In a milling machine a 1.1 kW motor at 940 rpm drives an idler pulley 380 mm above it. The operator shifts one V-belt between three steps, and the motor slides to tighten it. Distances are from the motor's flange face.
- Idler: pitch diameters 230, 258 and 280 mm, with grooves 36, 53 and 70 mm out. It should run at about 460, 310 and 210 rpm.
- Belt: cogged, section A, 13 x 8 mm; it may bend round a 63 mm pitch diameter.
- Motor shaft: 24 mm, 50 mm long. Its 8 mm key stands 3 mm out and ends 44 mm from the face.
- Mounting plate: 8 mm thick, with four 13 mm screw heads on a 115 mm circle that reach 16 mm out.
- A guard closes the space 92 mm out.
- Torque: 11.2 N m.
- Quantity: 200 a year.

The idler's speeds set the steps: pitch diameters of 113, 85 and 63 mm give 462, 310 and 212 rpm. Each adds up to 343 mm with its partner on the idler, so one belt fits all three with only a small shift of the motor. The grooves have 34 degree flanks, because a V-belt's wedge narrows when it bends round a small pulley.

The largest step is 119.6 mm across and would hit the motor's screw heads if it sat close to the plate. A neck 46 mm across passes between them, and the rim starts 11.5 mm beyond the heads. The neck also takes an M8 set screw, opposite the key.

The key bears over about 30 x 3 mm, so the pressure is 11.2 / 0.012 / 90 = 10 MPa. Cast iron carries that easily. Under the smallest groove 7.5 mm of iron remain above the keyway.

All of it is round and fairly small, so it is turned from cast bar and needs no pattern.

The part in OpenSCAD (millimetres):

```openscad
// Motor pulley. z = 0 is the middle of its largest groove, 36 mm out from the motor's flange face; z points away from the motor.

$fn = 180;

eps = 0.01;
KEY = [8, 7, 4];  // DIN 6885 for the 24 shaft: width, height, depth
GROOVE_PITCH = 17;
SMALL_STEP = 118;
MOTOR_STEPS = [113, 85, 63];

module keyway_outline(d) {
    width = KEY[0];
    height = KEY[1];
    depth = KEY[2];
    translate([0, -width / 2])
        square([d / 2 + height - depth + 0.3, width]);
}

module keyed_bore(d, z0, z1) {
    translate([0, 0, z0])
        linear_extrude(z1 - z0)
            union() {
                circle(d = d);
                keyway_outline(d);
            }
}

// The outside of a step pulley whose first groove lies at this z: section A, 38 degrees, and 34 on the small steps.
function pulley_rim(steps, first) = [
    for (k = [0 : len(steps) - 1])
        let (
            d = steps[k],
            r = d / 2 + 3.3,
            z = first + k * GROOVE_PITCH,
            root = 6.5 - 12 * tan(d <= SMALL_STEP ? 17 : 19)
        )
        each [
            [r, z - GROOVE_PITCH / 2],
            [r, z - 6.5],
            [r - 12, z - root],
            [r - 12, z + root],
            [r, z + 6.5],
            [r, z + GROOVE_PITCH / 2]
        ]
];

module motor_pulley() {
    difference() {
        rotate_extrude()
            polygon(concat(
                [[0, -27], [23, -27], [23, -8.5]],
                pulley_rim(MOTOR_STEPS, 0),
                [[0, 42.5]]
            ));
        keyed_bore(24, -27 - eps, 43);
        // Set screw hole through the hub, opposite the keyway
        translate([0, 0, -15])
            rotate([0, -90, 0])
                cylinder(d = 8, h = 30);
    }
}

motor_pulley();
```
